On a benchtop glue robot, a 1.5 mm sheet cover hides the cross axis, and at each end this part must hold it off the column and also stop a runaway head. Measured from the midpoint between the column's two M4 threads, 32 mm apart in height, the column's inner edge lies 21 mm toward the head and the cover ends 7 mm outward; the cover's inside stands 14.5 mm ahead of the column over the middle 53 mm of height and slopes back to 8.2 mm at 39.3 mm above and below. The carriage's 10 mm buffer (280 N/mm) must touch level with the inner edge, its axis 3 mm ahead of the column and 31.5 mm below the midpoint, when 8 kg arrive at 500 mm/s with the motor still pushing 120 N; 600 pieces are needed a year.

Two jobs meet in one place here, spacing the cover and taking the buffer, so I make one solid block. The blow is 120 + √(120² + 8 × 0.5² × 280,000) = about 0.9 kN. If friction held nothing, the lower M4 screw would take 0.9 × 47.5 / 32 = 1.3 kN, or 150 MPa of shear over its 8.8 mm² stress area, which a stainless screw bears.

The block is 27 mm wide. It starts flush with the column's inner edge, where the buffer has to touch, and ends 1 mm inside the cover. Its front follows the cover's inside, with 1.5 mm radii in the bends, so the screws clamp the sheet on solid metal and can't dent it. Both 4.5 mm holes run right through.

The outline is the same above and below its middle, so one part turned over serves both ends. It is milled from 6061: 600 pieces use only 16 m of section a year, too little for an extrusion die.

The part in FreeCAD (millimetres):

```python
"""X cover block. Closes the X cover's end, and meets the carriage's buffer; z from the cover's middle, y outward from its screws."""

import FreeCAD as App
import Part
from FreeCAD import Vector

FRONT = Vector(1, 0, 0)
CLEAR = {3: 3.4, 4: 4.5, 5: 5.5, 6: 6.6, 8: 9}
BASE_HALF = 320
COLUMN_X = 70
COLUMN_W = 100
COLUMN_FRONT = COLUMN_X + COLUMN_W / 2
COVER_T = 1.5
X_COVER = [(129.5, 403), (136, 416), (136, 470), (129.5, 483)]
X_COVER_SCREW_Y, X_COVER_SCREW_Z = 341, (427, 459)


def shifted(corners, dx, dy):
    return [(x + dx, y + dy) for x, y in corners]


def drill(shape, points, way, d, depth):
    return shape.cut([Part.makeCylinder(d / 2, depth, p, way) for p in points])


def prism(corners, y, length):
    """A block with its section through corners (x, z), from y towards -y."""
    points = [Vector(x, y, z) for x, z in corners]
    return Part.Face(Part.makePolygon(points + points[:1])).extrude(Vector(0, -length, 0))


def beside(line, gap):
    """The line that runs a gap to the left of this one."""
    normals = [Vector(a[1] - b[1], b[0] - a[0], 0).normalize() for a, b in zip(line, line[1:])]
    mitres = [(m + n) * (gap / (1 + m.dot(n))) for m, n in zip([normals[0], *normals], [*normals, normals[-1]])]
    return [(x + m.x, y + m.y) for (x, y), m in zip(line, mitres)]


middle = sum(X_COVER_SCREW_Z) / 2
face = shifted(beside(X_COVER, COVER_T)[::-1], -COLUMN_FRONT, -middle)
length = 6 + X_COVER_SCREW_Y - BASE_HALF
spacer = prism([*face, (0, face[-1][1]), (0, face[0][1])], 6, length)

# The cover's inside bends
front = max(x for x, z in face)
bends = [e for e in spacer.Edges if abs(e.CenterOfMass.x - front) < 1e-4 and abs(e.Length - length) < 1e-4]
spacer = spacer.makeFillet(COVER_T, bends)

spacer = drill(spacer, [Vector(0, 0, z - middle) for z in X_COVER_SCREW_Z], FRONT, CLEAR[4], 20)

result = spacer
Part.show(result)
```
